Fixed foot of an indoor pan-tilt camera; the body turns 355° above it. Millimetres: z from the shelf, pan axis x=y=0, cord at +x.

- Bearing 25×37×7, z 15–22: carry its inner ring (outside Ø28.8).
- Hub holds that ring down. Bosses reach z 11 at r 7.8 (60/180/300°), for 2 mm screws from below; rim r 10.8; key 3 wide at +x, to z 20.5.
- Ø1.8 power lead: passes a 4×7.6 hub slot at x 6.8; resist tugs.
- Body: rim z 11.5, r 46.4; stop lug 2.5° wide, at 150° in mid-travel, r 32.8–42.9, from z 11.5. Elsewhere its underside is no lower than z 11.7 inside r 27, 14 to r 34.7, 13.3 to r 42.7 and 12 from there to the rim. Stop 2 N m.
- Cover Ø89.5, z 1.5–3.1; pillars end at z 5.4, r 38, 45° diagonals. Wall-screw heads reach z 5.7 and slide along x=0, from y 3 to 20 and from y −37 to −20.
- Power board: top z 8.4, screws (28.5, ±9.8). USB-C socket 8.94×3.2, mouth (45.5, 0, 5.6); plug grip 12.35×6.5.
- Screwdriver access upward, r 36.6–40.7.
- Wall mounting: 0.16 N m tipping.
- 100,000 yearly.

The base must hold a bearing true and keep a thin running gap when tipped by 0.16 N m. At 100,000 a year I mould it in ABS, 1.6 mm thick, with one slide for the USB opening. The bearing's shoulder is 3 mm thick and can sink, so its face must be measured on the first mouldings.

The deck's top is at z 11, 0.5 mm under the body's rim. A ring and eight ribs stiffen it from below. The ribs end at z 5.8, just above the wall screws' heads.

The spigot is straight for 2.8 mm above its shoulder, then drafted. It ends 0.3 mm below the bearing's top, so the hub's flange meets the ring and not the spigot. The shoulder's 14 mm radius touches only the inner ring.

The stop is 2.5 degrees wide and 1.8 mm high. 2 N m at 37.5 mm is 53 N, under 10 MPa in bending; a flared root and a buttress back it.

Two pegs 1.6 mm apart pinch the 1.8 mm lead. A 5 mm wide slot in the deck runs from a radius of 34.1 to 43.2 mm, so a screwdriver reaches the screws at 36.6 to 40.7 mm as the body turns.

The part in CadQuery (millimetres):

```python
"""Base."""

import math
import cadquery as cq

WALL = 1.6
RIB = 1.2
PIN_DRAFT = 0.7
PLAY = 0.1  # a side, between located mouldings
LEAD_IN = 0.3
BOARD_T = 1.2
PAN_TRAVEL = 355
PILOT_D = 1.6
CLEAR_D = 2.3
BOSS_D = 4.4
WELL_D = 4.6
BASE_R, BASE_Z, DECK_Z = 46.5, 1.5, 11
DECK_UNDER = DECK_Z - WALL
DECK_RING_H, DECK_RIB_H, DECK_RIB_ANGLES = 3, 3.6, (67.5, 112.5, 247.5, 292.5)  # the power lead and the wall screws' heads pass under the ring
FOOT_CIRCLE = 38
FOOT_ANGLES = (45, 135, 225, 315)
COVER_TOP = 5.4
POWER_Z, POWER_SCREWS = 7.2, ((28.5, -9.8), (28.5, 9.8))  # the power board's lower face
USB_W = 8.94
USB_H = 3.2
USB_MOUTH = 45.5
USB_Z = POWER_Z - USB_H / 2
STOP_R0 = 32.8
STOP_R1 = 42.2
STOP_H = 1.8
STOP_ANGLE, STOP_ARC = 150, (360 - PAN_TRAVEL) / 2  # the body's lug; the base's stands opposite
STOP_ROOT, BUTTRESS_W, BUTTRESS_ARC = 0.4, 1.4, 16
GRIP_X, GRIP_D, GRIP_GAP = 14.5, 2.4, 1.6  # two pegs pinch the power lead behind its plug
BEARING_BORE = 25
BEARING_W = 7
BEARING_Z = 15
BEARING_TOP = BEARING_Z + BEARING_W
LAND = 2.8  # the bearing's seat is straight this far from its shoulder, and drafted beyond; the ring is captive, with up to 0.1 of end float
INNER_SHOULDER_R = 14
SPIGOT_BORE_R = 11
HUB_CIRCLE = 7.8
HUB_ANGLES = (60, 180, 300)
LEAD_SLOT_X = 6.8
LEAD_SLOT_W = 4
LEAD_SLOT_L = 7.6
SCOOP_FEET = ((-38.6, -13), (-38.6, 13))
SPEAKER_X = 36
BAFFLE_FOOT = 15
PIN_SLOPE = math.tan(math.radians(PIN_DRAFT))


def polar(r, angle):
    return r * math.cos(math.radians(angle)), r * math.sin(math.radians(angle))


def turned(*points):
    """A half section through (radius, height) points, revolved about z."""
    return cq.Workplane("XZ").polyline(points).close().revolve(360, (0, 0, 0), (0, 1, 0))


def sector(r0, r1, start, arc, z):
    middle, end = start + arc / 2, start + arc
    return (
        cq.Workplane("XY", origin=(0, 0, z))
        .moveTo(*polar(r0, start))
        .threePointArc(polar(r0, middle), polar(r0, end))
        .lineTo(*polar(r1, end))
        .threePointArc(polar(r1, middle), polar(r1, start))
        .close()
    )


def post(d, tip, root):
    """A boss or a core pin: d across at its tip, drafted toward its root."""
    length = abs(root - tip)
    return cq.Solid.makeCone(d / 2, d / 2 + length * PIN_SLOPE, length, cq.Vector(0, 0, tip), cq.Vector(0, 0, root - tip))


def lead_in(d, mouth, end):
    """The chamfer at the mouth of a hole that runs toward end."""
    return cq.Solid.makeCone(d / 2 + LEAD_IN, d / 2, LEAD_IN, cq.Vector(0, 0, mouth), cq.Vector(0, 0, end - mouth))


def pilot(mouth, end, d=PILOT_D):
    """A drafted hole for a tapping screw: d across, 3 mm in."""
    return post(d - 2 * (abs(end - mouth) - 3) * PIN_SLOPE, end, mouth).fuse(lead_in(d, mouth, end))


def at(points, shape):
    """A copy of the shape at each point."""
    return cq.Workplane("XY").pushPoints(points).eachpoint(lambda loc: shape.moved(loc))


def stop_lug(angle, r0, r1, *levels):
    """A pan stop through (height, arc) levels."""
    return cq.Workplane(obj=cq.Solid.makeLoft([sector(r0, r1, angle - arc / 2, arc, z).val() for z, arc in levels], True))


def deck_rib(start, end, angle):
    length = end - start
    underside = cq.Plane(origin=(start + length / 2, 0, DECK_UNDER), xDir=(1, 0, 0), normal=(0, 0, -1))
    return (
        cq.Workplane(underside)
        .rect(length, RIB)
        .extrude(DECK_RIB_H, taper=PIN_DRAFT)
        .rotate((0, 0, 0), (0, 0, 1), angle)
    )


FEET = [polar(FOOT_CIRCLE, a) for a in FOOT_ANGLES]
HUB_SCREWS = [polar(HUB_CIRCLE, a) for a in HUB_ANGLES]
BAFFLE_FOOT_Z = -2.6
BAFFLE_SCREWS = [(SPEAKER_X + BAFFLE_FOOT_Z, y * BAFFLE_FOOT) for y in (-1, 1)]


def make_base():
    inside, spigot, top = BASE_R - WALL, BEARING_BORE / 2, BEARING_TOP - 0.3
    lean = (DECK_Z - BASE_Z) * PIN_SLOPE
    base = (
        turned((0, DECK_UNDER), (inside - lean, DECK_UNDER), (inside, BASE_Z + LEAD_IN), (inside + LEAD_IN, BASE_Z), (BASE_R, BASE_Z), (BASE_R - lean, DECK_Z), (0, DECK_Z))
        .edges("%CIRCLE")
        .filter(lambda e: e.radius() > BASE_R - 0.2)
        .fillet(0.3)
    )

    # spigot and shoulder for the 6805's inner ring, with the hub's keyway
    base = base.union(turned(
        (SPIGOT_BORE_R - 0.15, DECK_Z), (INNER_SHOULDER_R + 0.1, DECK_Z), (INNER_SHOULDER_R, BEARING_Z), (spigot, BEARING_Z), (spigot, BEARING_Z + LAND),
        (spigot - 0.1, top - 0.5), (spigot - 0.5, top), (SPIGOT_BORE_R, top)))
    base = base.cut(
        cq.Workplane("XY", origin=(SPIGOT_BORE_R + 1, 0, top - 1.5))
        .box(4, 3 + 2 * PLAY, 2, centered=(True, True, False))
    )

    # the pan stop, with a flared root and a buttress across its inner end
    heel = STOP_R0 - STOP_ROOT
    base = base.union(stop_lug(STOP_ANGLE + 180, heel - BUTTRESS_W / 2, STOP_R1, (DECK_Z, 1.5 * STOP_ARC), (DECK_Z + STOP_ROOT, STOP_ARC), (DECK_Z + STOP_H, STOP_ARC)))
    base = base.union(sector(heel - BUTTRESS_W, heel, STOP_ANGLE + 180 - BUTTRESS_ARC / 2, BUTTRESS_ARC, DECK_Z).extrude(STOP_H))

    base = base.union(at(FEET, post(BOSS_D, COVER_TOP, DECK_UNDER)))
    base = base.cut(at(FEET, pilot(COVER_TOP, DECK_Z)))

    base = base.union(at(POWER_SCREWS, post(BOSS_D, POWER_Z + BOARD_T, DECK_UNDER)))
    base = base.union(at(POWER_SCREWS, post(BOSS_D, DECK_Z + 2.4, DECK_Z)))
    base = base.cut(at(POWER_SCREWS, pilot(POWER_Z + BOARD_T, DECK_Z + 2.4)))

    pegs = [(GRIP_X, y * (GRIP_D + GRIP_GAP) / 2) for y in (-1, 1)]
    base = base.union(at(pegs, post(GRIP_D, BASE_Z + WALL + 0.6, DECK_UNDER)))

    # as the body is turned, each of its screws at these radii comes over this slot
    near, far = math.hypot(*BAFFLE_SCREWS[0]), math.hypot(*SCOOP_FEET[0])
    base = base.cut(
        cq.Workplane("XY", origin=(-(near + far) / 2, 0, DECK_UNDER))
        .slot2D(far - near + WELL_D + 0.4, WELL_D + 0.4)
        .extrude(WALL)
    )

    # a ring under the spigot, with ribs to the cover's bosses and either side of the wall screws: on a wall they keep the seam open
    base = base.union(
        cq.Workplane("XY", origin=(0, 0, DECK_UNDER))
        .circle(SPIGOT_BORE_R + RIB)
        .circle(SPIGOT_BORE_R)
        .extrude(-DECK_RING_H)
    )
    start = SPIGOT_BORE_R + RIB / 2
    for angles, end in ((FOOT_ANGLES, FOOT_CIRCLE - BOSS_D / 2 + 0.5), (DECK_RIB_ANGLES, inside - 2)):
        for angle in angles:
            base = base.union(deck_rib(start, end, angle))

    base = base.cut(
        cq.Workplane("XY", origin=(0, 0, DECK_UNDER))
        .pushPoints(HUB_SCREWS)
        .circle(CLEAR_D / 2)
        .extrude(WALL)
    )

    # the slot beside the pan shaft through which the power lead goes, plug first
    base = base.cut(
        cq.Workplane("XY", origin=(LEAD_SLOT_X, 0, DECK_UNDER))
        .rect(LEAD_SLOT_W, LEAD_SLOT_L)
        .extrude(WALL)
        .edges("|Z")
        .fillet(0.5)
    )

    # USB Type-C receptacle
    base = base.cut(
        cq.Workplane("YZ", origin=(inside - 1, 0, USB_Z))
        .rect(USB_W + 0.3, USB_H + 0.3)
        .extrude(4)
        .edges("|X")
        .fillet(1.3)
    )

    # room for a USB Type-C plug's 12.35 x 6.5 grip
    base = base.cut(
        cq.Workplane("YZ", origin=(USB_MOUTH + 0.4, 0, USB_Z))
        .rect(13, 6.8)
        .extrude(2)
        .edges("|X")
        .fillet(2.5)
    )
    return base


result = make_base()
```
